Inside a 1U panel this part carries the splicing gear out to the front, with 25 N on its front edge and an 80 N pull on its front plate. From the panel's centre line, middle height and the front face of its rack ears: slides 388.8 mm apart have M4 threads 44 and 188 mm back, the case's floor lies 20.6 mm below, and the front plate's back, 3.7 mm back, brings M3 screws 199.5 mm out and 14 mm up, plus M4 studs 173 mm out and 19.5 mm back on a flange 19.8 mm below. Latches work within 8 mm of middle height to 19.3 mm back, stop tabs hang 13.5 mm back down to 15.2 mm up, a cassette with a gate mark under its centre sits on M4 studs 103 mm out and 136 mm back, fibres loop 132 mm out, 8 mm cable with a strength member to anchor enters by an M20 gland with three spare entries, an earth lead from the case ends in an M4 ring terminal, the case ends at 247.5 mm, and 4,000 are made yearly.

Floor, sides, rear wall and front lugs are one blank of 1.2 mm DC01, turret-punched, folded and powder coated, so nothing is welded. The underside runs 0.8 mm above the case's floor.

The walls end 14.2 mm up, 1 mm under the stop tabs. Only the lugs rise higher, to 18.4 mm, and their rear edges meet the tabs. The lugs fold outward with tapped collars for the M3 screws. Within 8.6 mm of the middle height the front of each side is cut away for the latches. That leaves a neck 5.6 mm high behind each lug, the weakest place under the 80 N pull and one to test.

Slots open to the front let the plate's studs slide in. Four 20.2 mm cable entries sit 143 and 174 mm out, outside the fibre loop. A stud in the floor takes the cable's clamp, another its strength member, and three raised bridges take ties for cables in the spare entries. A 7 mm hole clears the cassette's gate mark. A 4.5 mm hole in the rear wall, 100 mm right of centre, takes the earth lead's M4 screw, with a serrated nut that bites through the coat.

The model, in FreeCAD:

```python
"""Drawer."""

import math

import FreeCAD as App
import Part
from FreeCAD import Vector

T, CASE_T = 1.2, 1  # steel sheet of drawer and front plate, and of the case; bent at an inside radius of one thickness
M3, M4, M5 = 3, 4, 5
M4_CLEAR = 4.5
COLLAR_H = 1.1
CASE_W = 420
CASE_TOP = 21.2
COVER_Y = 13.5
TAB_DROP = 6
NOTCH_Y = 20.5
DIMPLE_H = 3.6
BASE_W = CASE_W - 2 * (CASE_T + DIMPLE_H)
EARTH_X = 100
SLIDE_T = 10
SLIDE_X = BASE_W / 2 - CASE_T
DRAWER_SCREWS = (44, 188)
PLATE_H = 42
PLATE_Y = 2.5
SCREW_X, SCREW_Z = 199.5, 14
FOOT_X = (-173, 173)
FOOT_Y = 19.5
DRAWER_W, DRAWER_Y, DRAWER_REAR = 2 * (SLIDE_X - SLIDE_T), 7, 245
DRAWER_LOW, DRAWER_TOP = T - PLATE_H / 2, CASE_TOP - TAB_DROP - 1
CORNER = 3 * T  # the walls end so far from the rear corners
LUG_X, LUG_LOW, LUG_TOP = 205, 8.6, 18.4  # lugs for the front plate; the latches pass below them
CABLE_X, SPARE_X, ENTRY_Z, ENTRY_D = 174, (143, -143, -174), -2, 20.2  # M20 cable entries, outside the fibres' ring
BRIDGE_Y, BRIDGE_L, BRIDGE_W, BRIDGE_H = 150, 20, 5, 3  # for cable ties
CLAMP_Y = 165
GATE_D = 7  # clears the cassette's gate mark
ANCHOR = (CABLE_X + 6, 135)  # stud for the cable's strength member
TRAY_Y = 136
TRAY_STUD_X = 103
STUDS = [(-TRAY_STUD_X, TRAY_Y), (TRAY_STUD_X, TRAY_Y), ANCHOR]

X_AXIS, Y_AXIS = Vector(1, 0, 0), Vector(0, 1, 0)


def bent_sheet(corners, path):
    """Extrude a right-angled outline along path; each corner is a point and its radius, 0 if sharp."""
    edges, ends = [], []
    for i, (p, r) in enumerate(corners):
        before = (corners[i - 1][0] - p).normalize()
        after = (corners[(i + 1) % len(corners)][0] - p).normalize()
        start, end = p + before * r, p + after * r
        if r:
            middle = p + (before + after) * (r * (1 - math.sqrt(0.5)))
            edges.append(Part.Arc(start, middle, end).toShape())
        ends.append((start, end))
    for i, (start, _) in enumerate(ends):
        edges.append(Part.LineSegment(ends[i - 1][1], start).toShape())
    return Part.Face(Part.Wire(Part.sortEdges(edges)[0])).extrude(path)


P_CLIP_HX = 12.5  # from the bundle's axis to the screw
CLAMP_STUD = (CABLE_X - P_CLIP_HX, CLAMP_Y)

x, lug_y = DRAWER_W / 2, PLATE_Y + T

# floor and sides
drawer = bent_sheet(
    [
        (Vector(-x, DRAWER_Y, DRAWER_TOP), 0),
        (Vector(-x, DRAWER_Y, DRAWER_LOW), 2 * T),
        (Vector(x, DRAWER_Y, DRAWER_LOW), 2 * T),
        (Vector(x, DRAWER_Y, DRAWER_TOP), 0),
        (Vector(x - T, DRAWER_Y, DRAWER_TOP), 0),
        (Vector(x - T, DRAWER_Y, DRAWER_LOW + T), T),
        (Vector(-x + T, DRAWER_Y, DRAWER_LOW + T), T),
        (Vector(-x + T, DRAWER_Y, DRAWER_TOP), 0),
    ],
    Vector(0, DRAWER_REAR - CORNER - DRAWER_Y, 0),
)

# rear wall
rear_x = CORNER - x
rear = bent_sheet(
    [
        (Vector(rear_x, DRAWER_REAR - CORNER, DRAWER_LOW), 0),
        (Vector(rear_x, DRAWER_REAR, DRAWER_LOW), 2 * T),
        (Vector(rear_x, DRAWER_REAR, DRAWER_TOP), 0),
        (Vector(rear_x, DRAWER_REAR - T, DRAWER_TOP), 0),
        (Vector(rear_x, DRAWER_REAR - T, DRAWER_LOW + T), T),
        (Vector(rear_x, DRAWER_REAR - CORNER, DRAWER_LOW + T), 0),
    ],
    Vector(2 * (x - CORNER), 0, 0),
)
entries = [
    Part.makeCylinder(ENTRY_D / 2, T, Vector(u, DRAWER_REAR - T, ENTRY_Z), Y_AXIS)
    for u in (CABLE_X, *SPARE_X)
]
entries.append(Part.makeCylinder(M4_CLEAR / 2, T, Vector(EARTH_X, DRAWER_REAR - T, 0), Y_AXIS))
drawer = drawer.fuse(rear).cut(entries)

# lugs, folded outward; their rear edges meet the cover's tabs
lug = bent_sheet(
    [
        (Vector(x - T, COVER_Y, LUG_LOW), 0),
        (Vector(x - T, lug_y, LUG_LOW), 2 * T),
        (Vector(LUG_X, lug_y, LUG_LOW), 0),
        (Vector(LUG_X, lug_y + T, LUG_LOW), 0),
        (Vector(x, lug_y + T, LUG_LOW), T),
        (Vector(x, COVER_Y, LUG_LOW), 0),
    ],
    Vector(0, 0, LUG_TOP - LUG_LOW),
)
drawer = drawer.multiFuse([lug, lug.mirror(Vector(0, 0, 0), X_AXIS)])
drawer = drawer.cut(Part.makeBox(DRAWER_W, NOTCH_Y, 2 * LUG_LOW, Vector(-x, 0, -LUG_LOW)))

side_holes = [
    Part.makeCylinder(M4_CLEAR / 2, 2 * DRAWER_W, Vector(-DRAWER_W, y, 0), X_AXIS)
    for y in DRAWER_SCREWS
]
floor_holes = [Part.makeCylinder(M4 / 2, T, Vector(u, y, DRAWER_LOW)) for u, y in STUDS]
floor_holes.append(Part.makeCylinder(M5 / 2, T, Vector(*CLAMP_STUD, DRAWER_LOW)))
floor_holes.append(Part.makeCylinder(GATE_D / 2, T, Vector(0, TRAY_Y, DRAWER_LOW)))
for u in FOOT_X:
    # slots, open to the front
    slot = Part.makeBox(M4_CLEAR, FOOT_Y - DRAWER_Y, T, Vector(u - M4_CLEAR / 2, DRAWER_Y, DRAWER_LOW))
    floor_holes.append(slot.fuse(Part.makeCylinder(M4_CLEAR / 2, T, Vector(u, FOOT_Y, DRAWER_LOW))))
for u in SPARE_X:
    corner = Vector(u - BRIDGE_W / 2, BRIDGE_Y - BRIDGE_L / 2, DRAWER_LOW)
    floor_holes.append(Part.makeBox(BRIDGE_W, BRIDGE_L, T, corner))
drawer = drawer.cut(side_holes).cut(floor_holes)

strap = [(-BRIDGE_L / 2, 0), (BRIDGE_H - BRIDGE_L / 2, BRIDGE_H), (BRIDGE_L / 2 - BRIDGE_H, BRIDGE_H), (BRIDGE_L / 2, 0)]
outline = strap + [(y, z + T) for y, z in strap[::-1]]
for u in SPARE_X:
    points = [Vector(u - BRIDGE_W / 2, BRIDGE_Y + y, DRAWER_LOW + z) for y, z in outline]
    bridge = Part.Face(Part.makePolygon(points + points[:1])).extrude(Vector(BRIDGE_W, 0, 0))
    drawer = drawer.fuse(bridge)

# extruded collars, each standing on the lug's rear face
screws = [(s * SCREW_X, SCREW_Z) for s in (1, -1)]
collars = [Part.makeCylinder((M3 + T) / 2, COLLAR_H, Vector(u, lug_y + T, z), Y_AXIS) for u, z in screws]
threads = [Part.makeCylinder(M3 / 2, T + COLLAR_H, Vector(u, lug_y, z), Y_AXIS) for u, z in screws]

result = drawer.multiFuse(collars).cut(threads).removeSplitter()
Part.show(result)
```
